Air leaves a vacuum oven through this pipe, which joins the chamber's back to the user's pump. It is welded into a 25.4 mm hole in a 6 mm stainless back; lengths run from that plate's inside face. The cabinet's rear ends at 109 mm, and everything must end by 350 mm. A KF25 flange with a stub 25 mm outside, 22 mm bore and 15 mm long is welded to the far end. Three KF16 flanges, 30 mm across, branch off on 16 mm stubs with 10 mm bores, and each needs room for its clamp. Valves and hose hang up to 30 N on the end. Solvent and water vapour pass at up to 200 °C. Yearly need: 400.

Stock tube of 25 × 1.5 mm fits the hole and matches the flange's stub, so the bore runs through at 22 mm. It is stainless 304, for the vapours and for welding to the back. The hanging load gives 30 × 310 / 614 = 15 MPa at the root, so a heavier wall isn't needed.

The length is 295 mm, which puts the pump flange's face at 310 mm. Two branches face each other at 270 mm; the edges of their flanges stay 25 mm from that face, for the clamps. The third points up at 185 mm; its flange is 61 mm clear of the cabinet, and its axis 85 mm from the pair's.

Each branch opens through a 10 mm hole in one wall, the size of its stub's bore. The tube is sawn, cross-drilled in a jig, and passivated after welding.

The model, in build123d:

```python
"""Port tube."""

from build123d import *

BORE_L = 508
LIP_X = 13
BACK_X = LIP_X - BORE_L
PORT_D, PORT_WALL, PORT_END = 25, 1.5, -805
KF25 = (40, 26.2, PORT_D, PORT_D - 2 * PORT_WALL, 15)
KF16 = (30, 17.2, 16, 10, 30)
BRANCHES = [(-765, (0, -1, 0)), (-765, (0, 1, 0)), (-680, (0, 0, 1))]
PORT_L = BACK_X - PORT_END - KF25[4]
UP = (Align.CENTER, Align.CENTER, Align.MIN)


def facing(point, way):
    return Plane(point, z_dir=way).location


with BuildPart() as tube:
    with Locations(Plane.ZY):
        Cylinder(PORT_D / 2, PORT_L, align=UP)
        Cylinder(PORT_D / 2 - PORT_WALL, PORT_L, align=UP, mode=Mode.SUBTRACT)
    with Locations(*[facing((x - BACK_X, 0, 0), way) for x, way in BRANCHES]):
        Cylinder(KF16[3] / 2, PORT_D, align=UP, mode=Mode.SUBTRACT)

result = tube.part
```
